Chips and daily hosing surround this 58 mm long motor body, whose sides must not hold swarf. Measured from its front end, it grips a round steel stator, 113.2 mm across with a 4 mm tab to radius 58, 150° clockwise from the top as seen from the front, from 20.5 to 54.5 mm, against 14.4 N m and up to 130 °C; bracket spigots 3 mm high, with 0.5 mm chamfers on their ends, enter both ends, 112.96 mm in front and 113.56 mm behind, with four M5 screws each at radius 66, 30° clockwise from each centre plane as seen from the front, and M8 mounting bolts pass the corners 51.3 mm from each centre plane inside a 130 mm square. A 35.6 mm wide terminal box, fixed to the rear bracket with its centre 13.5 mm to the right of the axis as seen from the front, overhangs the last 14 mm with its underside 63 mm above the axis and must not touch; the yearly need is 20,000.

The section is constant, so I extrude it in 6063-T6 and bore it. Fins would hold swarf. The sides have only a panel 52 mm wide and 1.5 mm deep with sloping edges, and grooves 0.9 mm deep.

The stator goes into the heated frame with 0.2 mm of grip, up to a 1 mm shoulder at 20.5 mm. About 0.06 mm of that grip is left at 130 °C, and a groove for the tab secures it.

The stator ends only 3.5 mm from the rear face, so its grip spreads the bore exactly where the rear bracket must centre. I therefore turn that register last, to 113.6 mm and 2.8 mm deep, with the stator already in and the frame cold. The front register is far enough away to stay at 113.

Under the terminal box the top is milled to 62.5 mm above the axis. That leaves 0.5 mm, so the box bears on the bracket alone.

CAD program (build123d, mm):

```python
"""Smooth frame. z = 0 is its front end, and +y its top.

The stator's start and the terminal box's place are given from the motor's flange face, 16 mm in front of that end.
"""

import math
from functools import cache
from build123d import *

class Sizes:
    """A group of named sizes."""

    def __init__(self, **sizes):
        self.__dict__.update(sizes)


ADD, CUT = Mode.ADD, Mode.SUBTRACT
LEAD = 0.5  # lead-in chamfers
COARSE = {2.5: 0.45, 3: 0.5, 4: 0.7, 5: 0.8, 6: 1.0, 8: 1.25}
CORE_70 = Sizes(rotor=35, bore=35.8, shoe=37.8, shoe_w=15.6, root=49.5, floor=50.9, tooth=9.5, peg=53.4, rim=55, flat=30.5, magnet=22.5, magnet_edge=1.5,
                seat=30, light_r=22.5, light=7, disc=62, rear_bearing=(20, 47, 14), rear_shoulder=26)
ROUND_STACK = 113
STACK_STOP = 1
LATE_REGISTER = Sizes(d=113.6, depth=2.8)
STACK_KEY = Sizes(w=4, r=58, play=0.3, angle=240)  # a tab on every round sheet, in a groove of the frame
SHELL_18 = Sizes(flange=35, pitch=27, thread=28.6, back=25, panel=26, pins=4, pin=2.4, pin_r=6)
HOUSED = Sizes(size=130, circle=145, hole=9, pilot=110, hollow=39, hollow_r=12, tie_r=66, tie_angle=30, tie=5, tie_thread=15, spigot=3, room=107, arm=46, bay=(101, 68), wall=5.5,
               platform=83.7, o_ring=88, cover_screw_r=50.5, earth=(35, 4), lead_hole=10)
FINNED = Sizes(half=63, side_room=(110, 54), plate=7.5, front=13, pad=20, corner_r=14, corner=0, pilot_h=6, face=-4, face_d=104, tie_seat=6, notch=0, bearing_z=4.5,
               bearing=(30, 55, 13), collar=36, seal=(30, 42, 6), retainer=(46, 96, 4), keep=4, keep_r=43, keep_angles=(30, 150, 270), keep_seat=4, frame=94, rear=6, encoder=9,
               power=(0, 86), power_y=63, box=20, box_w=38.6, box_screw=3, lead_z=96.4, block_y=61.5, ribs=36)
SMOOTH = Sizes(half=64, side_room=(117, HOUSED.arm), plate=8, front=16, pad=0, corner_r=0, corner=163, pilot_h=3, face=-2, face_d=87, tie_seat=6, notch=11.113, bearing_z=6.7,
               bearing=(25, 52, 15), collar=33, seal=(24, 42, 6), retainer=(46, 88, 4), keep=4, keep_r=39, keep_angles=(45, 135, 225, 315), keep_seat=6.7, frame=58, rear=26, encoder=29,
               power=(-13.5, 78), power_y=63, box=25, box_w=35.6, box_screw=4, lead_z=86.5, block_y=55, ribs=0)
BOX_SEAT = (38, 40)
BOX_FLOOR = Sizes(t=3, room=(30, 20), pitch=14, screw_z=3, pad_y=56.5, clear=0.5)
CORNER_LINES = (20, 45, 70)  # only for a frame with fins, not this one
FIN_PITCH, FIN_GAP, FIN_ROOT, FIN_DEPTH, FINS = 6.5, 3.5, 59.5, 5.5, 9
TOP_GROOVES, GROOVE_W, PANEL, PANEL_DEPTH = (11.3, 20.5, 28), 1.8, 52, 1.5
SMOOTH_MOTOR = Sizes(name="smooth", frame=SMOOTH, core=CORE_70, at=(111.5, 121.5, 65), turn=-2, start=36.5, stack=34, row=17, straight=None, nut=True)


def tan(degrees):
    return math.tan(math.radians(degrees))


def polar(r, degrees):
    return r * math.cos(math.radians(degrees)), r * math.sin(math.radians(degrees))


def circle_of(r, count, first=0):
    return [polar(r, first + k * 360 / count) for k in range(count)]


def corners(w, h):
    return [(w / 2, h / 2), (-w / 2, h / 2), (-w / 2, -h / 2), (w / 2, -h / 2)]


def prism(sketch, z0, z1, taper=0, mode=ADD):
    """The sketch at z0, drawn to z1 and narrowing by taper."""
    for face in sketch.faces():
        solid = Solid.extrude(face if face.normal_at().Z > 0 else -face, (0, 0, abs(z1 - z0)))
        if taper:
            solid = solid.draft([side for side in solid.faces() if abs(side.normal_at().Z) < 0.01], Plane.XY, taper)
        add(Pos(0, 0, z0) * (solid if z1 > z0 else solid.mirror(Plane.XY)), mode=mode)


def rod(d, z0, z1, taper=0, mode=ADD):
    """A round of diameter d at z0, drawn to z1 and narrowing by taper."""
    height = abs(z1 - z0)
    radii = (d / 2, d / 2 - height * tan(taper))
    with Locations((0, 0, (z0 + z1) / 2)):
        if taper:
            Cone(*(radii if z1 > z0 else radii[::-1]), height, mode=mode)
        else:
            Cylinder(d / 2, height, mode=mode)


def turned(profile, mode=ADD):
    """Revolves a closed profile of (r, z), or (r, z, radius) where an arc leads to the point."""
    with BuildSketch(Plane.XZ) as section:
        with BuildLine():
            for a, b in zip(profile, profile[1:] + profile[:1]):
                RadiusArc(a[:2], b[:2], b[2]) if len(b) > 2 else Line(a[:2], b[:2])
        make_face()
    add(Solid.revolve(section.sketch.face(), 360, Axis.Z), mode=mode)


def drilled(d, z0, z1, point=True):
    """A hole from z0 to z1, with the drill's point beyond."""
    tip = math.copysign(d / 2 / tan(70), z1 - z0) * point
    turned([(0, z0), (d / 2, z0), (d / 2, z1), (0, z1 + tip)], CUT)


def tap_drill(d):
    return round(d - COARSE[d] + 0.001, 1) if d > 2.5 else d - COARSE[d]


def tap_room(d):
    """Drilled depth beyond a blind thread."""
    return 3 * COARSE[d]


def tapped(d, z0, z1):
    """A blind thread from z0 to z1."""
    rod(d, z0, z1, mode=CUT)
    drilled(tap_drill(d), z0, z1 + math.copysign(tap_room(d), z1 - z0))


def on_top(x, y, z):
    """The place on a face that looks toward +y, with z pointing out of it."""
    return Pos(x, y, z) * Rot(-90, 0, 0)


def rounded(w, h, radius, at=(0, 0), turn=0):
    with BuildSketch() as sketch:
        with Locations(at):
            RectangleRounded(w, h, radius, rotation=turn)
    return sketch.sketch


def hollow_square(half):
    """The frame's outline: a square whose corners leave room for the mounting bolts."""
    with BuildSketch() as sketch:
        Rectangle(2 * half, 2 * half)
        with Locations(*corners(4 * HOUSED.hollow, 4 * HOUSED.hollow)):
            RectangleRounded(2 * HOUSED.hollow, 2 * HOUSED.hollow, HOUSED.hollow_r, mode=CUT)
        fillet([v for v in sketch.vertices() if max(abs(v.X), abs(v.Y)) > half - 0.01], 2)
    return sketch.sketch


def tie_points(turn=0):
    return circle_of(HOUSED.tie_r, 4, HOUSED.tie_angle + turn)


def free_lobes():
    return tie_points(90 - 2 * HOUSED.tie_angle)


def fin_grooves(h):
    """Place across the side, and distance of the floor from the axis, of each groove between fins."""
    places = [FIN_PITCH * (k - (FINS - 1) / 2) for k in range(FINS)]
    deep = [(y, max(math.sqrt(FIN_ROOT ** 2 - max(abs(y) - FIN_GAP / 2, 0) ** 2), h.half - FIN_DEPTH)) for y in places]
    return deep + [(way * (places[-1] + FIN_PITCH), h.half - 1.2) for way in (-1, 1)]


def stack_key(play=0):
    return rounded(8 + 2 * play, STACK_KEY.w + play, 0.5, polar(STACK_KEY.r - 4, STACK_KEY.angle), STACK_KEY.angle)


@cache
def frame_section(h):
    """The frame as extruded."""
    with BuildSketch() as section:
        add(hollow_square(h.half))
        Circle(ROUND_STACK / 2 - STACK_STOP, mode=CUT)
        add(stack_key(STACK_KEY.play), mode=CUT)
        with Locations(*tie_points()):
            Circle(tap_drill(HOUSED.tie) / 2 - 0.2, mode=CUT)
        with Locations(*free_lobes()):
            Circle(3, mode=CUT)
        if h is FINNED:
            with PolarLocations((HOUSED.hollow + HOUSED.hollow_r) * math.sqrt(2), 4, 45):
                with Locations(*[polar(HOUSED.hollow_r - 0.4, 135 + angle) for angle in CORNER_LINES]):
                    Circle(GROOVE_W / 2, mode=CUT)
        with PolarLocations(0, 2):
            if h is FINNED:
                with Locations(*[(floor + 10, y) for y, floor in fin_grooves(h)]):
                    RectangleRounded(20, FIN_GAP, 1.1, mode=CUT)
                grooves = [HOUSED.hollow - 6]
            else:
                with Locations((h.half - PANEL_DEPTH + 3, 0)):
                    Trapezoid(PANEL + 9, 6, 45, rotation=90, mode=CUT)
                with Locations(*[(h.half, way * (HOUSED.hollow - 4)) for way in (-1, 1)]):
                    Circle(GROOVE_W / 2, mode=CUT)
                grooves = TOP_GROOVES
            with Locations(*[(way * x, h.half) for x in grooves for way in (-1, 1)]):
                Circle(GROOVE_W / 2, mode=CUT)
    return section.sketch


def box_screws(h):
    """x and z of the screws that hold the terminal box."""
    places = corners(SHELL_18.pitch, SHELL_18.pitch) if h is FINNED else [(side * BOX_FLOOR.pitch / 2, BOX_FLOOR.screw_z) for side in (-1, 1)]
    return [(h.power[0] + x, h.power[1] + z) for x, z in places]


def box_seat(h, z0, holes=True):
    """Seat, threads and lead hole for the terminal box, in a piece that starts at z0; without holes, only the room under its overhang."""
    with Locations(on_top(h.power[0], h.power_y, h.power[1] - z0)):
        prism(rounded(*BOX_SEAT, 3.175), 0 if holes else -BOX_FLOOR.clear, 2, mode=CUT)
    if holes:
        with Locations(*[on_top(x, h.power_y, z - z0) for x, z in box_screws(h)]):
            rod(h.box_screw, 0, -12, mode=CUT)
        with Locations(on_top(h.power[0], h.power_y, h.lead_z - z0)):
            rod(HOUSED.lead_hole, 0, -12, mode=CUT)


def late_register_profile(h):
    """From the lead-in at the rear face down to the stack's bore."""
    r, foot, bore = LATE_REGISTER.d / 2, h.frame - LATE_REGISTER.depth, ROUND_STACK / 2
    return [(r + LEAD, h.frame), (r, h.frame - LEAD), (r, foot), (bore, foot - (r - bore))]


m = SMOOTH_MOTOR

h, r = m.frame, ROUND_STACK / 2
with BuildPart() as tube:
    prism(frame_section(h), 0, h.frame)
    for end, way, stop in ((0, 1, HOUSED.spigot + 1), (h.frame, -1, m.start - h.front)):
        turned([(0, end), (r + LEAD, end), (r, end + way * LEAD), (r, stop), (0, stop)], CUT)
        with Locations(*tie_points()):
            tapped(HOUSED.tie, end, end + way * HOUSED.tie_thread)
    if h is SMOOTH:
        turned([(r, h.frame)] + late_register_profile(h), CUT)
    box_seat(h, h.front, h is FINNED)

result = tube.part
```
